Between the body of a care robot and its turning head lies a shoulder cover, which must come off to reach the screws of the body. Measured from the neck plate's top face and the neck's axis, the body's skin is 185 mm in radius at 12.5 mm below and ends along a curved seam with a 4 mm rubber cord in it. The seam lies 98.5 mm below the plate at the chest and 32.5 mm above it at the back. The head's rim, 268 mm across, turns at 55.5 mm height above a 6 mm felt ring that this part carries. Gears reach 85 mm from the axis, and the head's hub comes down to them. The plate has M4 threads 76 mm to each side, front and rear. A hand may rest on the cover with 50 N. Yearly need: five, painted to match the body.

Body and cover should read as one skin, so this piece continues the shoulder's curve with the same 3 mm wall down to the seam, and stops 2 mm short of the seam's line to leave room for the cord. A form that dips from back to chest is easy to print and hard to make from sheet. It is sintered PA12, laid on its side to fit the printer, then filled and painted.

The top is a flat ring at 48.5 mm, which leaves 7 mm under the head for the 6 mm felt. Its 192 mm opening clears the gears by 11 mm.

Four wells, 15 mm across with a 10 mm bore, run down to the neck plate and end in 6 mm feet for M4 screws. They stand 107 mm from the axis, so the head hides them. They also carry the resting hand: 50 N on one well's 98 mm2 is 0.5 MPa. The 3 mm top is the weaker place, since it bends between a well and the shoulder's edge, 28.5 mm further out. On a strip 40 mm wide, 50 N x 28.5 mm / (40 x 3² / 6 mm3) is 24 MPa, half of the 48 MPa at which sintered PA12 breaks.

CAD program (CadQuery, mm):

```python
"""Collar, the shoulder cover. z = 0 is the floor under the robot, so the neck plate's top face is at z = 372.52; the neck's axis is Z, and the chest faces -Y."""

import math
import cadquery as cq

Z = cq.Vector(0, 0, 1)
SIDES = (1, -1)
CLEAR = {3: 3.4, 4: 4.5, 5: 5.5}
WALL = 3
BARREL_Z, BARREL_R, CREASE_Z, CREASE_R, CREASE_ROUND = 124, 182, 360, 185, 15
NECK_Z, NECK_R, SHOULDER_ROUND = 421, 136, 260
SEAM = [(0, 274), (10, 277), (21, 290), (32, 316), (42, 352), (50, 372), (59, 387), (69, 398), (90, 405), (180, 405)]
SEAM_CENTRE_Z = 285
BEAD_D = 4
BEAD_SUNK = 1.3
COLLAR_BORE = 192
CHASSIS_Z, CHASSIS_T = 85, 4.76
CHASSIS_TOP = CHASSIS_Z + CHASSIS_T
POST_L = 278
NECK_PLATE_Z = CHASSIS_TOP + POST_L
NECK_PLATE_T = CHASSIS_T
NECK_PLATE_TOP = NECK_PLATE_Z + NECK_PLATE_T
COLLAR_BOSSES, COLLAR_FOOT = [(s * 76, t * 76) for s in SIDES for t in SIDES], 6


def polar(r, angle, z=0):
    """A point at an angle from the front, counter-clockwise from above."""
    return cq.Vector(r * math.sin(math.radians(angle)), -r * math.cos(math.radians(angle)), z)


def between(rows, x):
    """The values at x on smooth curves through the rows, level at both ends."""
    k = max(i for i in range(len(rows) - 1) if rows[i][0] <= x)
    a, b = rows[k], rows[k + 1]
    h, t = b[0] - a[0], (x - a[0]) / (b[0] - a[0])

    def slope(i, c):
        if i in (0, len(rows) - 1):
            return 0
        p, q = ((rows[j + 1][c] - rows[j][c]) / (rows[j + 1][0] - rows[j][0]) for j in (i - 1, i))
        return 2 * p * q / (p + q) if p * q > 0 else 0
    return [(1 + 2 * t) * (1 - t) ** 2 * a[c] + t * (1 - t) ** 2 * h * slope(k, c) + t * t * (3 - 2 * t) * b[c] + t * t * (t - 1) * h * slope(k + 1, c) for c in range(1, len(a))]


def rods(points, d, z0, z1):
    return cq.Workplane("XY", origin=(0, 0, z0)).pushPoints(points).circle(d / 2).extrude(z1 - z0)


def shoulder_centre():
    a, b = cq.Vector(CREASE_R, CREASE_Z, 0), cq.Vector(NECK_R, NECK_Z, 0)
    return (a + b) * 0.5 + Z.cross(b - a).normalized() * math.sqrt(SHOULDER_ROUND ** 2 - (b - a).Length ** 2 / 4)


def skin_radius(z, depth=0):
    """The barrel's and shoulder's radius at a height, so deep under the skin."""
    barrel = BARREL_R + (CREASE_R - BARREL_R) * (z - BARREL_Z) / (CREASE_Z - BARREL_Z) - depth
    centre = shoulder_centre()
    return min(barrel, centre.x + math.sqrt((SHOULDER_ROUND - depth) ** 2 - (z - centre.y) ** 2)) if z > CREASE_Z - 10 else barrel


def trunk(depth=0):
    """All that lies more than depth under the skin of barrel and shoulder."""
    low, high = BARREL_Z - (depth != 0), NECK_Z - depth
    crease = CREASE_Z
    while skin_radius(crease, depth) < skin_radius(crease - 0.05, depth):
        crease -= 0.05
    corner = (skin_radius(crease, depth), crease)
    neck = (skin_radius(high, depth), high)
    outline = (
        cq.Workplane("XY")
        .polyline([neck, (0, high), (0, low), (skin_radius(low, depth), low), corner])
        .radiusArc(neck, -(SHOULDER_ROUND - depth))
        .close()
        .val()
    )
    section = cq.Sketch().face(outline).vertices(">X").fillet(CREASE_ROUND - depth)
    return (
        cq.Workplane("XZ")
        .placeSketch(section)
        .revolve(360, (0, 0, 0), (0, 1, 0))
        .rotate((0, 0, 0), (0, 0, 1), 90)
    )


def seam_point(angle, depth=0):
    z = between(SEAM, abs((angle + 180) % 360 - 180))[0]
    return polar(skin_radius(z, depth), angle, z)


def above_seam(shift):
    """The funnel that holds the collar; its side crosses the skin so far above the seam."""
    centre, rays, angles = cq.Vector(0, 0, SEAM_CENTRE_Z), [], range(-180, 180, 6)
    for a in angles:
        ray = seam_point(a, BEAD_SUNK) - centre
        rays.append(ray + ray.cross(seam_point(a + 3) - seam_point(a - 3)).normalized() * shift)
    rings = [[polar(20, a, SEAM_CENTRE_Z - 10) for a in angles], [centre + r * 0.8 for r in rays], [centre + r * 1.15 for r in rays], [polar(240, a, 480) for a in angles]]
    wires = [
        cq.Wire.assembleEdges([cq.Edge.makeSpline(ring, periodic=True, parameters=list(range(len(ring) + 1)))])
        for ring in rings
    ]
    return cq.Solid.makeLoft(wires, True)


def make_collar():
    collar = (
        trunk()
        .cut(trunk(WALL))
        .intersect(cq.Workplane(obj=above_seam(BEAD_D / 2)))
        .cut(rods([(0, 0)], COLLAR_BORE, NECK_Z - 10, NECK_Z + 1))
    )
    # Screw wells down to the neck plate, hidden by the head
    return (
        collar
        .union(rods(COLLAR_BOSSES, 15, NECK_PLATE_TOP, NECK_Z - 1))
        .cut(rods(COLLAR_BOSSES, 10, NECK_PLATE_TOP + COLLAR_FOOT, NECK_Z + 1))
        .cut(rods(COLLAR_BOSSES, CLEAR[4], NECK_PLATE_Z, NECK_Z))
    )


result = make_collar()
```
